On a slide's flat table a 10 mm ground steel rod, bored out to 7.8 mm where it is clamped, and carrying a vacuum nozzle in front and a wider air fitting behind, must be held parallel to the stroke with its axis 10 mm above the table. From the table's front end, M3 threads lie 8 and 28 mm back and 3 mm dowels 18 mm back, all 10 mm to each side of centre; the dowels stand 3 mm proud. Just ahead of the table a plate comes to 0.5 mm below its face. The nozzle pushes with up to 14 N, and a stopped fall may pull the rod with about 100 N. Fitters must be able to slide the rod out for replacement. Plan for 500 a year.

One clamp can hold both the rod and itself. The block is milled from 6061-T6, 37 × 28 × 20 mm, with a 10 mm bore at mid-height and a 1 mm slit from 7 mm left of the axis out through the right side. All four M3 screws hold the block down; the two on the right also cross the slit and close it on the rod. Loosening them frees the rod, which slides out forward once its air fitting is unscrewed.

The bore is reamed before the slit is sawn, so the tool cuts a full circle. If each clamping screw puts 500 N on the rod, friction at 0.15 on both sides holds 0.15 × 2 × 1,000 = 300 N; this should be tested. The rod's wall is only 1.1 mm there, so the test must also show that the clamp does not dent it.

The 37 mm length overhangs the table by 5 mm, over the lower plate, and gives the rod a long seat. Two blind dowel holes, 3.5 mm deep, set the direction. Screw heads sink into 5 mm counterbores.

The model, in CadQuery:

```python
"""Rod block. Origin: the middle of the underside; -x points to the nozzle, and the table's front end lies at x = -13.5. The two screws across the slit clamp the rod.

TOOL_X and BLOCK_X are measured from the table's rear end, 95 mm behind its front.
"""

import cadquery as cq

LEAD_IN = 0.3  # chamfer on bores and spigots
CLEAR = {2: 2.4, 2.5: 2.9, 3: 3.4}
DOWEL_D = 3
PIN_DEPTH = 3.5
TOOL_X, TOOL_PITCH = -47, 20  # three pairs of M3 for tooling
BLOCK_X, BLOCK_L, BLOCK_W, BLOCK_H, BLOCK_EDGE = -81.5, 37, 28, 20, 0.3  # BLOCK_X: its middle
BLOCK_SINK_D, BLOCK_SINK = 6.5, 5
SLIT_W, SLIT_PAST = 1, 7  # clamping slit, past the rod's axis
ROD_D = 10
TOOL_HOLES = [(TOOL_X - k * TOOL_PITCH, s * TOOL_PITCH / 2) for k in range(3) for s in (-1, 1)]
BLOCK_HOLES = TOOL_HOLES[2:]
BLOCK_PINS = [(TOOL_X - 1.5 * TOOL_PITCH, s * TOOL_PITCH / 2) for s in (-1, 1)]


def shifted(points, x):
    """The same holes, measured from a piece's origin at x."""
    return [(u - x, v) for u, v in points]


rod = cq.Workplane("YZ", origin=(0, 0, BLOCK_H / 2)).circle(ROD_D / 2).extrude(BLOCK_L / 2, both=True)
slit = cq.Workplane("XY", origin=(0, -SLIT_PAST, BLOCK_H / 2)).box(
    BLOCK_L, BLOCK_W, SLIT_W, centered=(True, False, True)
)
pins = cq.Workplane("XY").pushPoints(shifted(BLOCK_PINS, BLOCK_X)).circle(DOWEL_D / 2).extrude(PIN_DEPTH)

block = (
    cq.Workplane("XY")
    .box(BLOCK_L, BLOCK_W, BLOCK_H, centered=(True, True, False))
    .faces(">Z")
    .edges()
    .chamfer(BLOCK_EDGE)
    .cut(rod)
    .faces("<X")
    .edges("%CIRCLE")
    .chamfer(LEAD_IN)
    .cut(slit)
    .faces(">Z")
    .workplane(origin=(0, 0, BLOCK_H))
    .pushPoints(shifted(BLOCK_HOLES, BLOCK_X))
    .cboreHole(CLEAR[3], BLOCK_SINK_D, BLOCK_SINK)
    .cut(pins)
)

result = block
```
